A robot's turret must turn a full 360° before it is stopped. This part carries the upright striker pin that the turret's dog hits, and lets the pin swing aside by 35° each way.

- It lies on the base's milled top and turns on a shoulder screw 24.98 mm across, with 50 mm free under the head.
- The pin's axis is 90 mm from the screw's. The pin is 40.05 mm thick where this part grips it, and its 38 mm tail reaches on down into an arc slot in the base.
- In a crash the dog pushes the pin sideways with about 115 kN, some 35 mm above this part. The tail bears on the slot's end. The bent pin is then replaced.
- Toward the robot's axis, keep within 150 mm of the screw.
- Coolant and chips reach it. One per robot, 3,000 a year.

The pin has to stay upright while 115 kN tries to tip it, so I want a thick part with a broad foot. A plain disc does this: 148 mm across and 49.8 mm thick, which leaves 0.2 mm under the screw's head for free swinging.

A disc is also quick to make. C45 bar is faced and turned, and the two holes are bored 90 mm apart. An arm-shaped part would need its outline milled and would have a narrower foot.

The holes lie off centre, so that both keep metal round them: 15 mm outside the pin and 10 mm outside the pivot. The pin's hole is 40 mm, a press fit, and a bent pin can be pressed out again. The pivot's is 25.1 mm, loose enough to turn with some dirt in it. The finished disc is blackened.

The part in build123d (millimetres):

```python
"""Swing stop. The origin is the disc's centre, on its underside; the screw's axis is at x = -51, and +x points toward the robot's axis."""

import math
from typing import NamedTuple
from build123d import *

class Flat(NamedTuple):
    """A milled face: size is (width, height), or a diameter with the opening or the spigot in its middle."""
    name: str
    way: str
    level: float
    at: list
    size: object
    opening: float = 0
    spigot: float = 0
    frame: Location = Location()


class Seat(NamedTuple):
    """A bore with a lead-in chamfer; cored is the diameter that is open before it is cut."""
    name: str
    way: str
    level: float
    at: list
    d: float
    depth: float
    cored: float = 0
    lead: float = 0.8


class Band(NamedTuple):
    """A rim that is turned true, as the datum for later set-ups."""
    name: str
    way: str
    level: float
    at: list
    d: float
    depth: float


class Slot(NamedTuple):
    """A milled slot with round ends: straight between two places, or an arc through three."""
    name: str
    way: str
    level: float
    at: list
    width: float
    depth: float


class Groove(NamedTuple):
    """A groove in a face for the O-ring of that bore."""
    name: str
    way: str
    level: float
    at: list
    bore: float


class Holes(NamedTuple):
    """Drilled, tapped or reamed holes; sink is a counterbore or spot face (diameter, height) above them."""
    name: str
    way: str
    level: float
    at: list
    d: float
    depth: float
    kind: str = "drilled"
    sink: tuple = ()
    fine: float = 0
    frame: Location = Location()

    @property
    def pitch(self):
        return self.fine or PITCH[self.d]


class Round(NamedTuple):
    """A turned piece along z from start: steps of (diameter, up to z), outside and inside; cones are (z, radial height) of lead-ins for a seal's lip."""
    start: float
    outside: list
    inside: list = ()
    cones: list = ()


def shifted(places, by):
    return [(a + by[0], b + by[1]) for a, b in places]


PITCH = {4: 0.7, 5: 0.8, 6: 1, 8: 1.25, 10: 1.5, 12: 1.75, 16: 2, 20: 2.5}  # ISO 261, coarse
GROOVE_WIDTH = 4
GROOVE_DEPTH = 2.3
STOCK = 3  # left on cast faces for machining
CHAMFER = 0.5
DRILL_POINT, JIG_POINT = 140, 118
STOP_AT = -334
STOP_PIVOT_AT = (-385, 0)
STOP_ARM = 90
STOP_T = 49.8
SWING_STOP = Round(0, [(148, STOP_T)])
SWING_PIVOT = Seat("pivot bore", "+Z", STOP_T, [(STOP_PIVOT_AT[0] - STOP_AT, 0)], 25.1, STOP_T + 0.5)
SWING_PIN = Seat("striker pin seat", "+Z", STOP_T, shifted(SWING_PIVOT.at, (STOP_ARM, 0)), 40, STOP_T + 0.5)
WAYS = {"+X": (1, 0, 0), "-X": (-1, 0, 0), "+Y": (0, 1, 0), "-Y": (0, -1, 0), "+Z": (0, 0, 1), "-Z": (0, 0, -1)}
ON = (Align.CENTER, Align.CENTER, Align.MIN)
CUT = Mode.SUBTRACT


def point(way, level, at=(0, 0)):
    a, b = at
    return Vector({"X": (level, a, b), "Y": (a, level, b), "Z": (a, b, level)}[way[-1]])


def spot(way, level, at=(0, 0)):
    """The place whose z looks along way."""
    return Location(Plane(point(way, level, at), x_dir=(0, 1, 0) if "X" in way else (1, 0, 0), z_dir=WAYS[way]))


def corners(points):
    """A sketch of a polygon; a third number rounds that corner."""
    with BuildSketch() as sketch:
        Polygon(*[p[:2] for p in points], align=None)
        for a, b, *radius in points:
            if radius:
                fillet(sketch.vertices().sort_by_distance((a, b, 0))[0], radius[0])
    return sketch.sketch


def slot(places, width):
    with BuildSketch() as sketch:
        if len(places) == 3:
            SlotArc(Edge.make_three_point_arc(*places), width)
        else:
            SlotCenterPoint((Vector(places[0]) + Vector(places[1])) / 2, places[1], width)
    return sketch.sketch


def prism(sketch, axis, start, end, draft=0, edge=0, both=False, mode=Mode.ADD):
    """Extrudes a sketch along an axis, with draft, and rounds its far edge (or both)."""
    plane = {"X": Plane.YZ.offset(start), "Y": Plane.XZ.offset(-start), "Z": Plane.XY.offset(start)}[axis]
    way = point(axis, end - start).normalized()
    with BuildPart(mode=Mode.PRIVATE) as feature:
        for face in (plane * sketch).faces():
            extrude(face if face.normal_at().dot(way) > 0 else -face, amount=abs(end - start), taper=draft)
        if edge:
            ends = feature.faces().group_by(Axis((0, 0, 0), way))
            fillet(ends[-1].edges() + (ends[0].edges() if both else []), edge)
    add(feature.part, mode=mode)


def turned(profile, way="+Z", at=(0, 0), mode=Mode.ADD):
    """Revolves a profile of (radius, level) about an axis."""
    with BuildPart(mode=Mode.PRIVATE) as feature:
        revolve(Plane.XZ * corners(profile), Axis.Z)
    add(spot(way, 0, at) * feature.part, mode=mode)


def tube(bore, d, start, end, way="+Z", at=(0, 0), mode=Mode.ADD):
    turned([(bore / 2, start), (d / 2, start), (d / 2, end), (bore / 2, end)], way, at, mode)


def steps(blank, inside=False):
    """One side of a turned piece as (radius, z); every edge is chamfered but those of grooves."""
    rows, sign, points = blank.inside if inside else blank.outside, -1 if inside else 1, []
    rows = rows or [(0, blank.outside[-1][1])]
    ends = [blank.start] + [z for d, z in rows]
    for k, (d, z) in enumerate(rows):
        for other, level, inward in ((k - 1, ends[k], 1), (k + 1, z, -1)):
            end = not 0 <= other < len(rows)
            edge = d > 0 and (end or sign * (d - rows[other][0]) > 2 * CHAMFER and ends[other + 1] - ends[other] > GROOVE_WIDTH)
            cone = 0 if inside else dict(blank.cones).get(level, 0)
            across, lengthwise = (cone, 3 * cone) if cone else (CHAMFER, CHAMFER)
            points += [(d / 2 - sign * across, level), (d / 2, level + inward * lengthwise)][::inward] if edge else [(d / 2, level)]
    return points


def stepped(blank):
    turned(steps(blank) + steps(blank, inside=True)[::-1])


def drill_of(holes):
    """The drill's diameter, and the depth to which it is full."""
    if holes.kind == "tapped":
        return round(holes.d - holes.pitch + 0.01, 1), holes.depth + 2 * holes.pitch
    return (round(holes.d - 0.3, 1), holes.depth + 2) if holes.kind == "reamed" else (holes.d, holes.depth)


def cutter(cut):
    """The metal that one machined feature takes away, about its own place."""
    with BuildPart(mode=Mode.PRIVATE) as tool:
        if isinstance(cut, Holes):
            d, depth = drill_of(cut)
            tip = d / 2 / math.tan(math.radians((JIG_POINT if "jig" in cut.kind else DRILL_POINT) / 2))
            mouth = [(cut.d / 2, 0), (cut.sink[0] / 2, 0), (cut.sink[0] / 2, cut.sink[1]), (0, cut.sink[1])] if cut.sink else [(cut.d / 2, 1), (0, 1)]
            step = [(d / 2, -cut.depth), (cut.d / 2, -cut.depth)] if d < cut.d else []
            turned([(0, -depth - tip), (d / 2, -depth), *step, *mouth])
        elif isinstance(cut, Seat):
            r = cut.d / 2
            lead = [(r, -cut.lead), (r + cut.lead, 0)] if cut.lead else []
            turned([(0, -cut.depth), (r, -cut.depth), *lead, (r + cut.lead, 1), (0, 1)])
        elif isinstance(cut, Band):
            tube(cut.d, cut.d + 4 * STOCK, -cut.depth, 1)
        elif isinstance(cut, Groove):
            ring_groove(cut.bore, 0, -1, Mode.ADD)
        elif isinstance(cut.size, tuple):
            Box(*cut.size, STOCK + 1, align=ON)
        else:
            tube(cut.spigot, cut.size, 0, 3 * STOCK if cut.spigot else STOCK + 1)
    return tool.part


def places(cut):
    return [getattr(cut, "frame", Location()) * spot(cut.way, cut.level, at) for at in cut.at]


def machine(*cuts):
    """Slots and faces first, then bores, then holes."""
    for cut in cuts:
        if isinstance(cut, Slot):
            out = sum(WAYS[cut.way])
            prism(slot(cut.at, cut.width), cut.way[1], cut.level + out, cut.level - out * cut.depth, mode=CUT)
    for kind in (Flat, Band, Seat, Groove, Holes):
        tools = [(cutter(cut), places(cut)) for cut in cuts if isinstance(cut, kind)]
        if tools:
            add([place * tool for tool, where in tools for place in where], mode=CUT)


def ring_groove(bore, level, inward, mode=CUT):
    tube(bore - 1, bore - 1 + 2 * GROOVE_WIDTH, *sorted((level, level + inward * GROOVE_DEPTH)), mode=mode)


def plain(blank, *cuts):
    with BuildPart() as part:
        stepped(blank)
        machine(*cuts)
    return part.part


result = plain(SWING_STOP, SWING_PIVOT, SWING_PIN)
```
